Oil behind a plunger reduces a pump's stroke. This part guides the plunger and holds the oil, at up to 210 bar. Datum: the pump cover's joint face, positive into the case.

- Cover: M22 x 1.5 thread, 12.5 mm deep, with an oil chamber down to −15 mm. A bonded seal 30 x 2 mm lies on the face.
- Plunger: 19.97 x 43 mm, hardened. Its rear end moves from 6.7 to 27.0 mm.
- A stop screw on the same axis reaches the plunger with a 6 mm nose. Its 10 mm land must be caught at −10 mm, and oil must still pass then.
- A small constant leak from behind the plunger to the case is wanted, for damping.
- Room: the case's wall is 18 mm from the axis; the yoke's arm comes to 49.7 mm.
- It must be tightened from the plunger's end.

Make 1,500 a year.

Everything here lies round one axis, so the sleeve is turned from C45 bar and its 20 mm bore reamed. At 30 mm outside, hoop stress at 210 bar is 21 x (15² + 10²) / (15² − 10²) = 55 MPa.

Its shoulder lies on the seal at 2 mm. The body is 47 mm long and ends at 49 mm, just short of the arm. The plunger keeps 22 mm of guidance at its far end.

A 12 mm threaded tail, with a relief behind the shoulder, ends at −10 mm. Its 7 mm hole passes the screw's nose but catches the land. Since the land then covers this hole, a separate 2 mm feed hole runs 6.8 mm off the axis, outside the land.

A 0.8 mm cross hole sits 3.7 mm from the shoulder, where the plunger never covers it, and gives the leak. Two spanner flats, 27 mm across, are cut at the mouth, beyond the length that the oil fills.

The model, in CadQuery:

```python
"""Control sleeve. z = 0 is the shoulder that lies on the bonded seal."""

import cadquery as cq

PLUNGER_D = 20
SLEEVE_D = 30
SLEEVE_L = 47
SLEEVE_FLOOR = 2.5
SLEEVE_AF = 27
SLEEVE_THREAD = 22
SLEEVE_TAIL = 12
SLEEVE_HOLE, FEED_D, FEED_R, BLEED_D = 7, 2, 6.8, 0.8  # control oil comes in by the feed hole; the bleed to the case damps the loop

RELIEF_W, RELIEF_DEPTH, SLEEVE_FLATS = 3, 1.1, 12
BLEED_AT = SLEEVE_FLOOR + 1.2
SLEEVE_OUTLINE = [
    (SLEEVE_THREAD / 2 - 1.2, -SLEEVE_TAIL),
    (SLEEVE_THREAD / 2, 1.2 - SLEEVE_TAIL),
    (SLEEVE_THREAD / 2, -RELIEF_W),
    (SLEEVE_THREAD / 2 - RELIEF_DEPTH, -RELIEF_W),
    (SLEEVE_THREAD / 2 - RELIEF_DEPTH, 0),
    (SLEEVE_D / 2, 0),
    (SLEEVE_D / 2, SLEEVE_L - 0.5),
    (SLEEVE_D / 2 - 0.5, SLEEVE_L),
]

# spanner flats
flats = (
    cq.Workplane("XY", origin=(0, 0, SLEEVE_L - SLEEVE_FLATS))
    .pushPoints([(0, side * (SLEEVE_AF / 2 + 5)) for side in (-1, 1)])
    .box(SLEEVE_D, 10, SLEEVE_FLATS, centered=(True, True, False))
)

sleeve = (
    cq.Workplane("XZ")
    .polyline([(0, -SLEEVE_TAIL), *SLEEVE_OUTLINE, (0, SLEEVE_L)])
    .close()
    .revolve(360, (0, 0, 0), (0, 1, 0))
    .copyWorkplane(cq.Workplane("XY", origin=(0, 0, SLEEVE_L)))
    .cboreHole(SLEEVE_HOLE, PLUNGER_D, SLEEVE_L - SLEEVE_FLOOR)
    .copyWorkplane(cq.Workplane("XY", origin=(FEED_R, 0, SLEEVE_FLOOR)))
    .hole(FEED_D, SLEEVE_FLOOR + SLEEVE_TAIL)
    .copyWorkplane(cq.Workplane("YZ", origin=(SLEEVE_D / 2, 0, BLEED_AT)))
    .hole(BLEED_D, SLEEVE_D / 2)
    .cut(flats)
)

result = sleeve
```
